- Carries a servo motor's optical encoder, screens it, and backs up the rear bearing.
- Datum: the housing's rear face, z = 0, rearward positive; angles from the x axis.
- Bearing: outer ring in a 28.02 mm bore, face at −2.5, pushing rearward with 174 N; its inner ring turns, and its seal mustn't be pressed.
- Housing: three M2.5 threads on a 33.6 mm circle at 20°, 140°, 260°. Power leads lie in a trough outside them and rise around 111°; they are 1.2 mm thick and centred 22.4 mm or more from the axis.
- Circuit board: 43 mm, underside at 12.2; M2 screws on a 37.2 mm circle at 60°, 180°, 300°; 2 mm dowels there at 120° and 330°, sunk 4.
- Code disc: 30 mm, turning at z = 9.4.
- Lamp holder: stands at z = 3, with a 14.9 mm sleeve and a 1.4 mm peg at (−11.5, 0); reaches radius 19.3.
- Cap round it all: 51 mm inside.
- 30,000 a year.

Optics, bearing and board all refer to this part, so it is one rigid metal cup. A380 is die-cast, and spigot, seat, rim and bore are then turned to share an axis.

The spigot is 28 across and 2.5 long. It centres the base in the bearing's own bore and stops the outer ring. A 25.2 mm recess keeps it off the inner ring and off the seal, which in a 6001 bearing reaches to about 24.7 mm. A 23.5 mm recess would clear only the inner ring, and the spigot's end would cover the seal's rim by 0.6 mm all round. At 25.2 mm the outer ring still has a land more than 1 mm wide. The 174 N goes into three screws, 58 N each, through a 3 mm floor.

The cup is 43.6 outside at its foot, which keeps it inside the rising leads, and 40 inside at its mouth. Posts 4.6 across grow from the wall for the board's screws and dowels, and stay more than 1 mm clear of the disc. The board closes the rim at 12.2, so cup and board together keep dust and electrical noise out.

A 48 mm flange, 2 thick, covers most of the trough, with a notch of 36° at 111° where the leads come up. The centre hole is 15, a close pilot for the sleeve.

The cup's floor is flat only to radius 19.0, where its 0.5 mm corner radius begins, so the lamp holder doesn't lie flat as drawn: its square-edged tip, at 19.3, rides up by 0.09 mm. The holder's designer is asked for a 0.5 mm chamfer on the tip's lower edge before the holder is made; with it the holder lies flat.

The part in build123d (millimetres):

```python
"""Encoder base. Its spigot is centred in the rear bearing's bore and takes that bearing's thrust; its flange covers the leads' trough."""

import functools
import math
from build123d import *

FLANGE = 60
GASKET_AT = 115.5
STOCK = 0.5
DRAFT = 1.5
CORE_DRAFT = 3
CAST_R = 1.5
FLOOR_R = 0.8
EDGE = 0.3
PITCH = {2: 0.4, 2.5: 0.45, 3: 0.5}
CLEAR = {2: 2.3, 2.5: 2.8, 3: 3.4}
DRILL_POINT = 140
REAR_BEARING = (12, 28, 8, 17.1)
REAR_BEARING_AT = 105
BASE_D, BASE_FLANGE_T, BASE_T, BASE_HOLE, BASE_SPIGOT, BASE_RECESS, BASE_PCD, BASE_ANGLE = 48, 2, 3, 15, 28, 25.2, 33.6, 20  # the recess clears the bearing's seal, which reaches to 24.7
BASE_SPIGOT_L = GASKET_AT - (REAR_BEARING_AT + REAR_BEARING[2])
CUP_D = 43.6
CUP_ID = 40
CUP_H = 12.2
POST_D = 4.6
POST_PCD = 37.2
POST_ANGLE = 60
POST_THREAD = 5.2
DOWEL_D = 2
DOWEL_DEPTH = 5
DOWEL_ANGLES = (120, 330)
EXIT_ANGLE, EXIT_SPAN = 111, 36  # the notch in the flange, where the leads rise to the receptacle
PEG_HOLE = 1.6
PEG_DEPTH = 1.8
RING_PEG_XY = (-11.5, 0)


def polar(r, angle):
    return r * math.cos(math.radians(angle)), r * math.sin(math.radians(angle))


def circle_of(pcd, count, start):
    return [polar(pcd / 2, start + 360 * k / count) for k in range(count)]


def lean(height, angle):
    return height * math.tan(math.radians(angle))


BASE_SCREWS, POSTS, DOWELS = circle_of(BASE_PCD, 3, BASE_ANGLE), circle_of(POST_PCD, 3, POST_ANGLE), [polar(POST_PCD / 2, a) for a in DOWEL_ANGLES]


def turned(points):
    """The solid that a (radius, z) outline sweeps about Z; a third number rounds that corner."""
    with BuildPart() as solid:
        with BuildSketch(Plane.XZ) as outline:
            Polygon(*[point[:2] for point in points], align=None)
            for r, z, radius in (point for point in points if len(point) == 3):
                fillet(outline.vertices().sort_by_distance((r, z, 0))[0], radius)
        revolve(axis=Axis.Z)
    return solid.part


def drafted(amount, angle, mode=Mode.ADD, end_r=0):
    """Extrudes the last sketch along Z, with walls that lean in by the draft angle and a rounded far end."""
    way = 1 if amount > 0 else -1
    for prism in extrude(amount=amount, mode=Mode.PRIVATE).solids():
        faces = prism.faces().sort_by(Axis.Z)[::way]
        tapered = prism.draft(faces[1:-1], Plane(faces[0].center(), z_dir=(0, 0, way)), angle)
        add(tapered.fillet(end_r, tapered.faces().sort_by(Axis.Z)[::way][-1].edges()) if end_r else tapered, mode=mode)


def drilled_depth(d, thread):
    """Depth of the tap drill's full diameter under a blind thread."""
    return thread + 2 * PITCH[d]


def point_length(d):
    return lean(d / 2, 90 - DRILL_POINT / 2)


def blind_hole(d, depth):
    """A drilled hole that goes down from z = 0."""
    return turned([(0, 0), (d / 2, 0), (d / 2, -depth), (0, -depth - point_length(d))])


@functools.cache
def tapped(d, thread):
    """A blind tapped hole that goes down from z = 0."""
    core, depth = d - PITCH[d], drilled_depth(d, thread)
    return turned([(0, 0), (d / 2, 0), (d / 2, -thread), (core / 2, -thread), (core / 2, -depth), (0, -depth - point_length(core))])


def sector(diameters, middle, span, radius):
    """A curved slot with round corners."""
    with BuildSketch() as slot:
        Circle(diameters[1] / 2)
        Circle(diameters[0] / 2, mode=Mode.SUBTRACT)
        Polygon((0, 0), *[polar(diameters[1], middle + span * k / 2) for k in (-1, 0, 1)], align=None, mode=Mode.INTERSECT)
        fillet(slot.vertices(), radius)
    return slot.sketch


def base_casting():
    r, spigot, hole, recess, cup = BASE_D / 2 + STOCK, BASE_SPIGOT / 2 + STOCK, BASE_HOLE / 2 - STOCK, BASE_RECESS / 2, CUP_D / 2
    low, top = -BASE_SPIGOT_L - STOCK, CUP_H + STOCK
    with BuildPart() as casting:
        add(turned([(hole + lean(BASE_T, 2 * CORE_DRAFT), BASE_T), (hole, 0), (recess - lean(-low, 2 * CORE_DRAFT), 0, FLOOR_R), (recess, low), (spigot - 0.1, low), (spigot, -STOCK), (r, -STOCK),
                    (r - lean(BASE_FLANGE_T + STOCK, CORE_DRAFT), BASE_FLANGE_T), (cup, BASE_FLANGE_T, STOCK), (cup - lean(top - BASE_FLANGE_T, DRAFT), top), (hole + lean(BASE_T, 2 * CORE_DRAFT), top)]))
        with BuildSketch(Plane.XY.offset(top)) as room:  # posts in the wall take the board's screws and dowels
            Circle(CUP_ID / 2)
            with Locations(*POSTS, *DOWELS):
                Circle(POST_D / 2, mode=Mode.SUBTRACT)
            fillet(room.vertices().filter_by(lambda v: math.hypot(v.X, v.Y) > POST_PCD / 2 and abs(v.Y) > STOCK), CAST_R)
        drafted(BASE_T - top, CORE_DRAFT, Mode.SUBTRACT, STOCK)
        with BuildSketch(Plane.XY.offset(BASE_FLANGE_T + STOCK)):
            add(sector((CUP_D, FLANGE), EXIT_ANGLE, EXIT_SPAN, CAST_R))
        drafted(-BASE_FLANGE_T - 2 * STOCK, CORE_DRAFT, Mode.SUBTRACT)
    return casting.part


r, spigot, hole = BASE_D / 2, BASE_SPIGOT / 2, BASE_HOLE / 2
with BuildPart() as base:
    add(base_casting())
    add(turned([(hole, CUP_H), (r, CUP_H), (r, 0), (spigot, 0), (spigot, EDGE - BASE_SPIGOT_L), (spigot - EDGE, -BASE_SPIGOT_L), (hole, -BASE_SPIGOT_L)]), mode=Mode.INTERSECT)
    with Locations(*[(x, y, BASE_T) for x, y in BASE_SCREWS]):
        Hole(CLEAR[2.5] / 2)
    with Locations(*[(x, y, CUP_H) for x, y in POSTS]):
        add(tapped(2, POST_THREAD), mode=Mode.SUBTRACT)
    with Locations(*[(x, y, CUP_H) for x, y in DOWELS]):
        add(blind_hole(DOWEL_D, DOWEL_DEPTH), mode=Mode.SUBTRACT)
    with Locations((*RING_PEG_XY, BASE_T)):
        add(blind_hole(PEG_HOLE, PEG_DEPTH), mode=Mode.SUBTRACT)

result = base.part
```
